- Turned by a lever, this stud draws two plugs together to clamp a tailstock's quill.
- Datum: the axis of the 4 mm spring pin that crosses the lever's ball and the stud. Distances run inward along the stud.
- Ball: 10 mm bore, inner face at 6 mm, outer face 8.2 mm the other way.
- Spacer, 6 to 13 mm, and plain plug, 13 to 39.5 mm: 8.2 mm holes, free to slide.
- Spring, 36.5 to 56.5 mm: 8.4 mm bore, 1 mm wire.
- Tapped plug: M8 x 1.25 from 56.5 to 70.5 mm.
- The quill crosses at 46.5 mm, its underside 5.5 mm above the stud's axis.
- Load: 100 N at 75 mm on the lever. Well oiled (friction 0.12), that is 7,500 / 1.48 = 5.1 kN of tension, all passing through the pin.
- A quarter turn locks or frees it. Oil and coolant reach it.
- Yearly need: 300.

The space under the quill settles the shank. At 8 mm it clears the quill by 1.5 mm, and the spring round it still passes with 0.3 mm. A 10 mm shank would leave no room for a spring.

In the thread's core, 5,100 N / 32.8 mm² gives 155 N/mm² of tension, with twist on top. C45 carries that, and the stud is turned from bar, cross drilled and blackened.

The pin takes the full pull, so the end in the ball is thicker, 9.97 mm. Beside the 4 mm hole that leaves 39 mm² of steel, where an 8 mm end would leave 20. The step stops 0.5 mm inside the ball's face, so the spacer beds on the ball and not on the step.

Of the 79 mm length, 18 mm is threaded. About 13 mm sits in the plug, and 5 mm is spare for drawing it further in as faces wear. A centre hole in the threaded tip steadies the slender shank in the lathe.

CAD program (FreeCAD, mm):

```python
"""Lock stud. The pin's axis is at z = 0; inward, towards the threaded tip, is -z."""

from math import radians, tan

import FreeCAD as App
import Part
from FreeCAD import Vector

POINT_ANGLE = 60
PIP_L = 2.5  # centre hole in the threaded tip
RUN_PLAY = 0.03
PIN_D = 4
STUD_D = 8
STUD_L = 79
BALL_BORE = 10
BALL_IN = 6
STUD_OUT = 9.5
EDGE, LEAD_IN = 0.5, 1.2
STUD_TIP, STUD_STEP, STUD_SEAT_D = STUD_OUT - STUD_L, EDGE - BALL_IN, BALL_BORE - RUN_PLAY


def section(*steps):
    """Half section of a round piece along z, from (diameter, z) corners."""
    points = [(0, steps[0][1]), *((d / 2, z) for d, z in steps), (0, steps[-1][1])]
    points.append(points[0])
    return Part.Face(Part.makePolygon([Vector(x, 0, z) for x, z in points]))


profile = section((STUD_D - 2 * LEAD_IN, STUD_TIP), (STUD_D, STUD_TIP + LEAD_IN), (STUD_D, STUD_STEP), (STUD_SEAT_D, STUD_STEP),
                  (STUD_SEAT_D, STUD_OUT - LEAD_IN), (BALL_BORE - 2 * LEAD_IN, STUD_OUT))
stud = profile.revolve(Vector(0, 0, 0), Vector(0, 0, 1), 360)
pip = Part.makeCone(PIP_L * tan(radians(POINT_ANGLE / 2)), 0, PIP_L, Vector(0, 0, STUD_TIP))
pin_hole = Part.makeCylinder(PIN_D / 2, 2 * BALL_BORE, Vector(0, -BALL_BORE, 0), Vector(0, 1, 0))

result = stud.cut(pip).cut(pin_hole)
Part.show(result)
```
